A touch probe hangs from its shank, and the user must be able to shift the probe's body sideways under that shank to centre it. This piece joins the two. Heights are from the acrylic disc on which it lies.

- Shank: a 16 mm collar rests on this piece's upper face. Below the collar hangs a dovetailed foot, 8 mm at its widest and 5.5 mm long, which must not reach the acrylic.
- Shift: 1.5 mm each way, the collar staying fully supported.
- Three M3 × 8 set screws at 0°, 120° and 240° push on the dovetail with 330 N each, 3 mm below the collar.
- Three M3 tie studs on radius 17.5 mm at 60°, 180° and 300°, heads 5.7 mm across, clamp it down with 330 N each.
- Load at the stylus ball, 83 mm below: 15 N upward or 2 N sideways.
- Number: 10 a year.

Set screws that are turned at every centring need metal threads, and the collar needs a flat seat. Aluminium plate gives both: laser-cut, its two rolled faces serve as the seats without machining.

A 6 mm plate leaves 0.5 mm under the 5.5 mm foot. The bore is 8 + 2 × 1.5 = 11 mm. The boss is 20 mm across: a collar shifted by 1.5 mm reaches radius 9.5 mm and still lies wholly on it. The wall between is 4.5 mm, nine turns of M3 thread for each screw.

The screws enter at half height, between the arms, where a key reaches them from the side. They are drilled and tapped in an indexing jig.

Three arms, 7 mm wide, run to the studs, so the load goes straight to them and not through the middle of the acrylic. Each arm is wider than a stud's head, has a 3.4 mm hole, and meets the boss in 3 mm fillets.

The part in CadQuery (millimetres):

```python
"""Centring ring. z = 0 on the acrylic disc. Its arms carry the probe's loads straight to the tie studs."""

import math
import cadquery as cq

WAYS = 3
STEP = 360 // WAYS
SEAT_START = STEP // 2
POST_ANGLES = [STEP * k for k in range(WAYS)]
POST_R = 17.5  # tie studs, midway between the set screws
M3 = 3
M3_CLEAR = 3.4
CENTRING = 1.5
RING_D, RING_T, ARM_W, ARM_ROOT = 20, 6, 7, 3
FOOT_D = 8
RING_BORE = FOOT_D + 2 * CENTRING


def is_root(edge):
    c = edge.Center()
    return abs(math.hypot(c.x, c.y) - RING_D / 2) < 0.01 and abs(c.y) > 0.01


def ring_body():
    """A boss with an arm to each tie stud."""
    spider = cq.Workplane("XY").circle(RING_D / 2).extrude(RING_T)
    arm = cq.Workplane("XY").center(POST_R / 2, 0).slot2D(POST_R + ARM_W, ARM_W).extrude(RING_T)
    for angle in POST_ANGLES:
        spider = spider.union(arm.rotate((0, 0, 0), (0, 0, 1), SEAT_START + angle))
    return spider.edges("|Z").filter(is_root).fillet(ARM_ROOT)


ring = (
    ring_body()
    .faces(">Z").workplane(origin=(0, 0, 0))
    .hole(RING_BORE)
    .faces(">Z").workplane(origin=(0, 0, 0))
    .polarArray(POST_R, SEAT_START, 360, WAYS)
    .hole(M3_CLEAR)
)

set_screw = cq.Workplane("YZ", origin=(0, 0, RING_T / 2)).circle(M3 / 2).extrude(RING_D)
for angle in POST_ANGLES:
    ring = ring.cut(set_screw.rotate((0, 0, 0), (0, 0, 1), angle))

result = ring
```
